- Iron centre of a 12 V relay coil: attracts a hinged armature and fixes the bobbin to the yoke.
- Datum: the yoke's inner face. The yoke is 1.9 mm thick, with a 4.1 mm hole. Behind it, 1.3 mm is free up to the cover.
- Bobbin: 15.8 mm long, standing on the yoke. Its bore is 7.15 mm there and 7.5 mm at the far end. It must be held down.
- Armature: comes to rest with its 0.2 mm non-magnetic shim 17.6 mm from the datum.
- Pull needed with the armature open: 1.15 N across 0.83 mm, shim included. The coil then gives 212 ampere-turns, and iron, joints and leakage need a share of them.
- 500,000 a year, for indoor panels.

The open gap takes most of the ampere-turns, so the pole face decides the shape. A bare 7 mm rod would need 181 of the 212 to pull 1.15 N across 0.83 mm. A head of 8.6 mm lowers this to 147, because the same force spreads over 58 mm² instead of 38 mm².

The head also traps the bobbin: it overlaps the wide end of the bore by about 0.5 mm all round. It is 1.8 mm thick, which brings its face to 17.6 mm.

The shank is 7 mm, an easy fit in the bore. It steps down to a 4 mm tail, and the shoulder seats on the yoke for a tight magnetic joint. The tail is riveted behind the yoke to a low head, 5.4 mm across and 0.8 mm high, which leaves 0.5 mm to the cover.

A stepped round part with a modest head suits cold heading in C10C steel, with almost no scrap. It is nickel plated against rust.

The part in FreeCAD (millimetres):

```python
"""Core."""

import FreeCAD as App
import Part
from FreeCAD import Vector

YOKE_T = 1.9
YOKE_Z = -14.5
POLE_Z = 5.2
CORE_D, CORE_HEAD_D, CORE_HEAD_H, CORE_TAIL_D = 7, 8.6, 1.8, 4
BOBBIN_Z = YOKE_Z + YOKE_T
SHIM_T = 0.2
BOBBIN_L = POLE_Z - SHIM_T - CORE_HEAD_H - BOBBIN_Z


def crowned(d, h, crown):
    """A domed head that stands on z = 0."""
    radius = ((d / 2) ** 2 + crown ** 2) / (2 * crown)
    dome = Part.makeSphere(radius, Vector(0, 0, h - radius))
    return Part.makeCylinder(d / 2, h).common(dome)


head = Part.makeCylinder(CORE_HEAD_D / 2, CORE_HEAD_H, Vector(0, 0, BOBBIN_L))
top = [e for e in head.Edges if e.BoundBox.ZMin > BOBBIN_L + CORE_HEAD_H / 2]
head = head.makeFillet(0.3, top)

shank = Part.makeCylinder(CORE_D / 2, BOBBIN_L)
tail = Part.makeCylinder(CORE_TAIL_D / 2, YOKE_T, Vector(0, 0, -YOKE_T))
rivet = crowned(5.4, 0.8, 0.3)
rivet = rivet.rotated(Vector(0, 0, 0), Vector(1, 0, 0), 180)
rivet = rivet.translated(Vector(0, 0, -YOKE_T))

core = head.multiFuse([shank, tail, rivet]).removeSplitter()

result = core
Part.show(result)
```
